Design the cover for the service opening in a painting robot's turret. It comes off whenever the shoulder motor is serviced.

The turret's rim is a flat face that leans back 24 degrees. In that face x is level and y runs up the slope. Its outer edge is a smooth chain of arcs (x, y, radius; negative is hollow): (72, 32, 32), (10, 85, 113), (289, 87, -160), (59, 272, 132), (68, 288, 119), (135, 118, 292), (-30, 100, 131), (-110, 32, 32). The land is 21 mm wide and will be drilled to suit you. A gasket 1.6 mm thick when squeezed lies between.

The motor's round end, 66 mm across, stands up to 75 mm out of the face near x = 48, y = 193.

Inside there is up to 30 mbar. Outside there is powder, blown off at each colour change; IP65. The powder can explode, so the cover must be earthed to the turret. Make 200 a year.

The motor needs a deep, rounded bulge on an irregular outline. At 200 a year that suits a sand casting in A356, cast with its joint face up.

The bulge rises 85 mm with a 4.5 mm wall. Over the gasket that leaves 85 - 4.5 + 1.6 - 75 = 7 mm above the motor. The crown is curved to a 400 mm radius, the upper edge has a 28 mm round and the foot a 2.5 mm cove, so air sweeps powder off. Walls that lean 5 degrees let the pattern draw.

An 8 mm flange follows the rim's edge. Fifteen M6 screws, at most about 110 mm apart, press it evenly on the gasket. Their seats are spot faced 1.6 deep, because the cast skin is not flat enough for the heads. Two 6.2 mm holes drop over 6 mm dowels, which hold the cover in place while the first screws go in.

The rubber gasket insulates the cover, so two opposite screws earth it. They go in dry, without thread locker, each with a toothed washer DIN 6798 A on its seat, which stays bare of paint.

Only the joint face, holes and seats are machined; the rest is painted as cast.

The model, in CadQuery:

```python
"""Turret cover."""

import math
import cadquery as cq

DRAFT = math.tan(math.radians(1.2))
STOCK = 3  # machining stock on castings


def at(centre, r, way):
    """The point of a round in a direction given in degrees."""
    return centre + cq.Vector(math.cos(math.radians(way)), math.sin(math.radians(way))) * r


def arcs_of(rounds, inset=0.0):
    """The arcs (centre, radius, first direction, sweep) of a smooth outline, anticlockwise round circles (x, y, r); a negative r is a hollow."""
    rounds = [(cq.Vector(x, y), r - inset) for x, y, r in rounds]
    ways = []
    for (a, ra), (b, rb) in zip(rounds, rounds[1:] + rounds[:1]):
        ways.append(math.degrees(math.atan2((b - a).y, (b - a).x) - math.acos((ra - rb) / (b - a).Length)))
    arcs = []
    for (centre, r), before, after in zip(rounds, ways[-1:] + ways, ways):
        sweep = (after - before) % 360 if r > 0 else -((before - after) % 360)
        arcs.append((centre, r, before, sweep))
    return arcs


def outline(rounds, inset=0.0, z=0.0):
    """A smooth outline of arcs and their tangents, at height z."""
    arcs, up, edges = arcs_of(rounds, inset), cq.Vector(0, 0, z), []
    for (centre, r, way, sweep), following in zip(arcs, arcs[1:] + arcs[:1]):
        end = at(centre, r, way + sweep) + up
        edges.append(cq.Edge.makeThreePointArc(at(centre, r, way) + up, at(centre, r, way + sweep / 2) + up, end))
        edges.append(cq.Edge.makeLine(end, at(*following[:3]) + up))
    return cq.Wire.assembleEdges(edges)


def along(rounds, inset, near):
    """Spots on a line inside an outline, each the closest to a place given."""
    arcs, spots = arcs_of(rounds, inset), []
    for place in near:
        p, found = cq.Vector(*place), []
        for (centre, r, way, sweep), following in zip(arcs, arcs[1:] + arcs[:1]):
            d = (p - centre) * (1 if r > 0 else -1)
            angle = math.degrees(math.atan2(d.y, d.x))
            turn = (angle - way) % 360 if r > 0 else (way - angle) % 360
            if turn <= abs(sweep):
                found.append(at(centre, r, angle))
            a, b = at(centre, r, way + sweep), at(*following[:3])
            t = (p - a).dot(b - a) / (b - a).dot(b - a)
            found.append(a + (b - a) * min(max(t, 0), 1))
        spot = min(found, key=lambda q: (q - p).Length)
        spots.append((spot.x, spot.y))
    return spots


def lofted(sections):
    """A solid through sections (rounds, inset, z)."""
    return cq.Workplane(obj=cq.Solid.makeLoft([outline(*section) for section in sections], True))


TURRET_RIM_LINE = [(72, 32, 32), (10, 85, 113), (289, 87, -160), (59, 272, 132), (68, 288, 119), (135, 118, 292), (-30, 100, 131), (-110, 32, 32)]
TURRET_DOME_LINE = [(52, 64, 44), (289, 87, -180), (59, 272, 112), (68, 288, 99), (135, 118, 272), (-90, 64, 44)]
TURRET_CROWN = (85, 400, 185)  # height, radius, place along the rim
TURRET_DOWELS_NEAR = [(-35, 10), (128, 140)]
TURRET_SCREWS_NEAR = [(-140, 44), (-88, 10), (20, 10), (100, 32), (122, 98), (142, 172), (172, 245), (169, 319), (133, 380), (63, 398), (-12, 368), (-78, 312), (-125, 245), (-148, 175), (-153, 108)]
RIM = 21
COVER_FLANGE = 8
COVER_SEAT = 1.6
COVER_WALL = 4.5
TURRET_SCREWS = along(TURRET_RIM_LINE, RIM / 2, TURRET_SCREWS_NEAR)
TURRET_DOWELS = along(TURRET_RIM_LINE, RIM / 2, TURRET_DOWELS_NEAR)


def dome(rounds, crown, edge, slope, wall=0.0):
    """A cover's bulge: drafted walls on an outline, under a crown that is curved along y, with a round edge."""
    height, radius, place = crown
    barrel = cq.Workplane("YZ", origin=(-500, place, height - radius)).circle(radius - wall).extrude(1000)
    blank = lofted([(rounds, wall + slope * (z - COVER_FLANGE), z) for z in (0, height + 10)])
    return blank.intersect(barrel).faces(">Z").edges().fillet(edge - wall)


# casting, with its joint face machined at z = 0
flange = lofted([(TURRET_RIM_LINE, DRAFT * (z + STOCK), z) for z in (0, COVER_FLANGE)])
body = dome(TURRET_DOME_LINE, TURRET_CROWN, 28, 0.09).union(flange)
foot_of_dome = body.faces("+Z").val().innerWires()[0].Edges()
body = body.newObject(foot_of_dome).fillet(2.5)
cover = body.cut(dome(TURRET_DOME_LINE, TURRET_CROWN, 28, 0.09, COVER_WALL))

# screw seats, clear of the dome's wall, and screw holes
seats = (
    cq.Workplane("XY", origin=(0, 0, COVER_FLANGE - COVER_SEAT))
    .pushPoints(TURRET_SCREWS)
    .circle(13 / 2)
    .extrude(COVER_SEAT + 60)
)
holes = cq.Workplane("XY").pushPoints(TURRET_SCREWS).circle(6.6 / 2).extrude(COVER_FLANGE)
cover = cover.cut(seats).cut(holes)

# dowels, drilled from the joint face
cover = (
    cover.copyWorkplane(cq.Workplane("YX"))
    .pushPoints([(y, x) for x, y in TURRET_DOWELS])
    .cskHole(6.2, 6.2 + 2 * 0.4, 90, COVER_FLANGE + 1)
)

result = cover
```
